Design one blade of a folding two-blade propeller that turns clockwise seen from above.

Interfaces, from the blade's pivot:
- the pivot is upright, 24 mm from the rotor's axis, with a 6 mm steel sleeve;
- the root lies in a 7.6 mm gap between hub plates, with a 1.6 mm washer, 12 mm across, on either face;
- the blade swings about 118° each way from straight out, and a block 8.8 mm wide along the hub's middle stops it.

Duty:
- 11.5 N of lift at 3,300 rpm in hover, for half an hour at a time;
- 24.5 N at 4,800 rpm at most;
- the next rotor's axis is 600 mm away, and the discs may not touch;
- low power in hover matters most;
- −10 to 40 °C, sun and showers.

The yearly need is 900.

A large disc saves power, and the neighbour allows a radius just under 300 mm. The blade reaches 256 mm from its pivot, so the tip turns at 280 mm and the discs clear by 40 mm.

A twisted section repeated 900 times a year suits injection moulding. PA6 with 30 % glass gives stiffness. The underside is flat across the chord. Pitch falls from 19° at 60 mm to under 9° at the tip, and the width seen from above from 43 mm to 11 mm.

The root is 4.4 mm thick, which fills the gap between the washers, with a 16 mm eye and a 6.2 mm hole. The blade weighs about 26 g, with its centre 117 mm from the axis, so it pulls with 0.026 × 0.117 × 503² = 770 N. Across the eye that is 770 / 43 = 18 MPa.

Lift is the harder case. At full thrust, with its centre about 164 mm beyond the washers, it bends the root to 24.5 × 164 / 52 = 77 MPa before centrifugal force straightens the blade. Fatigue there needs a test.

CAD program (CadQuery, mm):

```python
"""Blade CW."""

import math
import cadquery as cq

EYE_D = 16
ROOT_T = 4.4
EYE_HOLE = 6.2
BLADE_ROWS = [  # from the pivot, leading edge, trailing edge, angle of pitch, thickness of the edges, crown
    (11, 8, -8, 0, ROOT_T, 0), (16, 9, -9.6, 2.5, 3.8, 0.5), (23, 11.8, -14.2, 9, 2.3, 2), (32, 15.5, -20.5, 15, 1.3, 3),
    (44, 18.5, -25, 18, 1, 3.2), (60, 19, -24, 19, 1, 3.1), (85, 18, -20.5, 18, 1, 2.7), (115, 16.5, -17, 16, 1, 2.2),
    (150, 14.5, -13.5, 13.3, 0.9, 1.7), (185, 12.8, -10.2, 11.3, 0.9, 1.2), (215, 11.3, -7.5, 10, 0.9, 0.8), (238, 10.2, -5.4, 9.2, 0.9, 0.6),
    (250, 9.2, -4.2, 8.8, 0.9, 0.45), (256, 7.2, -3.6, 8.6, 0.9, 0.3)]


def aerofoil(x, lead, trail, pitch, edge, crown):
    """A flat-bottomed section about the chord line, thickest a third back from the leading edge."""
    slope = math.tan(math.radians(pitch))

    def at(share, rise):
        y = lead + share * (trail - lead)
        return (y, y * slope + rise)

    back = [at(share, edge / 2 + crown * full) for share, full in ((0, 0), (0.06, 0.75), (0.3, 1.75), (0.65, 0.85), (1, 0))]
    return (
        cq.Workplane("YZ", origin=(x, 0, 0))
        .bezier(back)
        .lineTo(*at(1, -edge / 2))
        .lineTo(*at(0, -edge / 2))
        .close()
        .val()
    )


wing = cq.Workplane(obj=cq.Solid.makeLoft([aerofoil(*row) for row in BLADE_ROWS]))

eye = (
    cq.Workplane("XY", origin=(0, 0, -ROOT_T / 2))
    .moveTo(0, EYE_D / 2)
    .lineTo(BLADE_ROWS[0][0], EYE_D / 2)
    .lineTo(BLADE_ROWS[0][0], -EYE_D / 2)
    .lineTo(0, -EYE_D / 2)
    .threePointArc((-EYE_D / 2, 0), (0, EYE_D / 2))
    .close()
    .moveTo(0, 0)
    .circle(EYE_HOLE / 2)
    .extrude(ROOT_T)
)

result = wing.union(eye).mirror("XZ")
```
